A cylindrical hobby robot for indoor use needs one carrier a year for its radio electrics and the controls that its owner reaches through the back door. It is fixed to the inner face of a side wall, 157 mm from the body's axis, whose rear edge is 100 mm behind that axis, and it must stay inside the skin's radius of 226 mm, pass an upright rib that stands 37 degrees round from the middle of the door with its inner edge 193 mm from the axis, and turn the controls toward the middle of the door. It carries a 110 × 62 mm relay board with M3 holes at 102 × 54 mm, three taped modules up to 38 × 24 mm, a rocker switch (cut-out 28.5 × 22 mm, 26 mm deep with its tabs), an M12 charge jack with flats 11 mm apart, and an M16 socket; a thumb presses the switch with about 40 N.

Boards and controls want to face different ways, so I fold one sheet twice: a flange for the wall, a board face tilted 45 degrees, and a fascia square to it that looks at the middle of the door. For a single piece, 2 mm aluminium 5052, laser-cut, bent and painted, needs no tooling, and this alloy takes a 2 mm inner radius.

The board face is 212 × 68 mm, which holds the relay board with the modules beside it. The fascia's bend passes 11 mm inside the rib, so only low parts of the relay board can lie under the rib. The fascia's flat is 36 mm wide, and the switch, jack and socket sit on its middle line, 60, 100 and 135 mm from one end.

A thumb on the switch pushes along the board face, not across it. The 40 N act about 20 mm off the sheet: 0.8 N m on 212 × 2² / 6 = 141 mm³ is 6 MPa.

The jack's hole has flats, so the jack can't turn when its nut is tightened. Three screws hold the 32 mm flange to the wall.

CAD program (build123d, mm):

```python
"""Electronics panel, drawn with the underside of its board face on z = 0 and the boards' side up.
x runs up the wall, y from the flange's bend to the fascia. In the robot the flange's flat part ends at that bend, 96 mm behind the body's axis."""

from build123d import *

CLEAR = {3: 3.4, 4: 4.5, 5: 5.5, 6: 6.6, 8: 9, 10: 11}
PANEL_L = 212
PANEL_W = 68
PANEL_T = 2
PANEL_CORNER_R = 3
PANEL_TILT = 45
PANEL_BEND_R = 2
PANEL_FLANGE = 32
PANEL_SCREWS, PANEL_SCREW_DROP = (20, 106, 192), 22
FASCIA_W = 36  # folded from the panel's free edge, square to the middle of the back door
SWITCH_AT, JACK_AT, SOCKET_AT = [(x, FASCIA_W / 2) for x in (60, 100, 135)]
RELAY_BOARD_AT = (60, 35)
RELAY_BOARD_HOLES = [(x, y) for x in (-51, 51) for y in (-27, 27)]
ROCKER_SWITCH_CUT_L = 28.5  # cut-out length
ROCKER_SWITCH_CUT_W = 22  # cut-out width
SWITCH_CUT = (ROCKER_SWITCH_CUT_L + 0.2, ROCKER_SWITCH_CUT_W)
JACK_NECK = 12  # major diameter of the neck's thread
JACK_FLATS = 11  # across the neck's two flats
JACK_HOLE = JACK_NECK + 0.2
SOCKET_THREAD = 16  # thread in the panel
SOCKET_HOLE = SOCKET_THREAD + 0.2


def fold(length, width):
    """A wall that is bent square up from the edge y = 0 of a sheet which lies on z = 0; width: its flat part."""
    outside = PANEL_BEND_R + PANEL_T
    with BuildPart() as wall:
        with BuildSketch(Plane.XZ):
            Rectangle(length, PANEL_T, align=Align.MIN)
        revolve(axis=Axis((0, 0, outside), (1, 0, 0)), revolution_arc=90)
        with BuildSketch(Plane.XZ.offset(-outside)) as flat:
            with Locations((0, outside)):
                Rectangle(length, width, align=Align.MIN)
            fillet(flat.vertices().group_by(Axis.Y)[-1], PANEL_CORNER_R)
        extrude(amount=PANEL_T)
    return wall.part


PANEL_BOARD_HOLES = [(RELAY_BOARD_AT[0] + x, RELAY_BOARD_AT[1] + y) for x, y in RELAY_BOARD_HOLES]
FLANGE = Pos(0, 0, -PANEL_BEND_R) * Rot(90 - PANEL_TILT, 0, 0) * Pos(0, 0, PANEL_BEND_R)  # the flange's plane, from the panel's
FASCIA = Pos(0, PANEL_W + PANEL_BEND_R + PANEL_T, -PANEL_BEND_R) * Rot(-90, 0, 0)  # and the fascia's front


def fascia_holes():
    with BuildSketch() as holes:
        with Locations(JACK_AT):
            Circle(JACK_HOLE / 2)
            Rectangle(JACK_HOLE + 1, JACK_FLATS + 0.2, mode=Mode.INTERSECT)
        with Locations(SOCKET_AT):
            Circle(SOCKET_HOLE / 2)
        with Locations(SWITCH_AT):
            Rectangle(*SWITCH_CUT)
    return holes.sketch


with BuildPart() as panel:
    with BuildSketch():
        Rectangle(PANEL_L, PANEL_W, align=Align.MIN)
        with Locations(*PANEL_BOARD_HOLES):
            Circle(CLEAR[3] / 2, mode=Mode.SUBTRACT)
    extrude(amount=PANEL_T)
    with Locations(Location((PANEL_L, PANEL_W, PANEL_T), (0, 180, 0))):
        add(fold(PANEL_L, FASCIA_W))
    with BuildSketch(Plane(FASCIA)):
        add(fascia_holes())
    extrude(amount=-PANEL_T, mode=Mode.SUBTRACT)
    with BuildSketch(Plane.XZ):
        Rectangle(PANEL_L, PANEL_T, align=Align.MIN)
    revolve(axis=Axis((0, 0, -PANEL_BEND_R), (1, 0, 0)), revolution_arc=90 - PANEL_TILT)
    with BuildSketch(Plane(FLANGE)) as flange:
        Rectangle(PANEL_L, PANEL_FLANGE, align=(Align.MIN, Align.MAX))
        fillet(flange.vertices().group_by(Axis.Y)[0], PANEL_CORNER_R)
        with Locations(*[(x, -PANEL_SCREW_DROP) for x in PANEL_SCREWS]):
            Circle(CLEAR[3] / 2, mode=Mode.SUBTRACT)
    extrude(amount=PANEL_T)

result = panel.part
```
